A crystal growth furnace stands on casters in a bolted frame. This member runs from front to back at the foot of each side. Lengths are from its front end, sideways sizes from its centreline.
- A 60 × 60 mm post, 1580 mm tall, stands on top, centred at 190 mm. Its foot has four M8 threads, 25 mm deep, on a 30 mm square.
- A second post, 1335 mm tall and tied at its top, is centred at 460 mm. It has two such threads: 15 mm left at 445 mm, and 15 mm right at 475 mm.
- Caster pads, 90 mm square, lie underneath, centred at 45 and 625 mm. Pads and post feet are 60 mm apart in height.
- Three 60 mm cross members meet the inner face, centred at 30, 322 and 640 mm. They must be adjustable on assembly.
- Each side carries half of 250 kg, or 1230 N.
- 60 are needed a year, the same for left and right.

The rail has to join two posts, three cross members and two casters, and let the cross members be shifted on assembly. I saw it from 60 × 60 mm slotted 6063 profile, 670 mm long, so that it ends flush with the caster pads. Each face has two slots, 30 mm apart. Slot nuts hold the cross members and pads there, so only the post bolts need drilling.

Those bolts pass up through the rail into the posts' threads: four at the tall front post, two on a diagonal at the rear one, which is also tied at its top. On the diagonal they resist tilting both ways.

Their 14 mm counterbores are 10 mm deep, 1 mm below the slot's floor. The heads therefore bear on the metal beneath and not on the 2.2 mm slot lips. An M8 × 70 bolt then reaches 70 − (60 − 10) = 20 mm into the post. The hole pattern suits both sides, so one part serves left and right.

The part in build123d (millimetres):

```python
"""Side rail."""

from build123d import *

UP = (0, 0, 1)
BACK = (0, 1, 0)
SIDES = (-1, 1)
CUT = Mode.SUBTRACT
CLEAR = {3: 3.4, 4: 4.5, 5: 5.5, 6: 6.6, 8: 9}
SINK = {3: 6.5, 4: 8, 5: 10, 6: 11, 8: 14}
BAR = 60
HALF = BAR / 2
SLOT = 15
SLOT_W, SLOT_LIP, SLOT_DEPTH = 8.2, 2.2, 9
CORE_D = 6.8
BOLT_SINK = SLOT_DEPTH + 1
BASE_FRONT, BASE_BACK = -20, 650
POST_Y = 170
MID_POST_Y = 440
FOUR_CORES = [(a * SLOT, b * SLOT) for a in SIDES for b in SIDES]
TWO_CORES = [(-SLOT, -SLOT), (SLOT, SLOT)]


def at_z(z, points):
    return [(x, y, z) for x, y in points]


def shifted(points, du, dv):
    return [(u + du, v + dv) for u, v in points]


def facing(point, way, x_way=None):
    """A place whose z axis points along way."""
    return Plane(point, x_dir=x_way, z_dir=way).location


def rods(diameter, points, way, length, mode=Mode.ADD):
    with Locations([facing(p, way) for p in points]):
        Cylinder(diameter / 2, length, align=(Align.CENTER, Align.CENTER, Align.MIN), mode=mode)


def drill(diameter, points, way, depth):
    rods(diameter, points, way, depth, CUT)


def counterbore(thread, points, way, through, sunk):
    drill(CLEAR[thread], points, way, through)
    drill(SINK[thread], points, way, sunk)


def mirrored(half):
    """A whole outline from its half on the +u side."""
    return half + [(-p[0], *p[1:]) for p in reversed(half)]


def fourfold(quarter):
    return [(u * c - v * s, u * s + v * c) for c, s in ((1, 0), (0, 1), (-1, 0), (0, -1)) for u, v in quarter]


def profile(way, length):
    """A length of the 60 x 60 slotted profile, from the origin along way."""
    lip, floor = HALF - SLOT_LIP, HALF - SLOT_DEPTH
    slot = mirrored([(SLOT_W / 2, HALF + 1), (SLOT_W / 2, lip), (8.25, lip), (8.25, HALF - 5), (4, floor)])
    with BuildSketch(Plane((0, 0, 0), z_dir=way)) as section:
        RectangleRounded(BAR, BAR, 2)
        for side in SIDES:
            with PolarLocations(0, 4):
                Polygon(*reversed(shifted(slot, side * SLOT, 0)), align=None, mode=CUT)
        with Locations(FOUR_CORES):
            Circle(CORE_D / 2, mode=CUT)
        Polygon(*fourfold([(11, -9), (19.5, -9), (24, -4.5), (lip, -4.5), (lip, 4.5), (24, 4.5), (19.5, 9), (11, 9)]), align=None, mode=CUT)
    extrude(section.sketch, length, dir=way)


def core_bolt_holes(points, way):
    """Holes for the M8 bolts that pull a post's end against this member."""
    counterbore(8, at_z(-way[2] * HALF, points), way, BAR, BOLT_SINK)


def side_rail_bolts():
    return shifted(FOUR_CORES, 0, POST_Y - BASE_FRONT) + shifted(TWO_CORES, 0, MID_POST_Y - BASE_FRONT)


with BuildPart() as rail:
    profile(BACK, BASE_BACK - BASE_FRONT)
    core_bolt_holes(side_rail_bolts(), UP)

result = rail.part
```
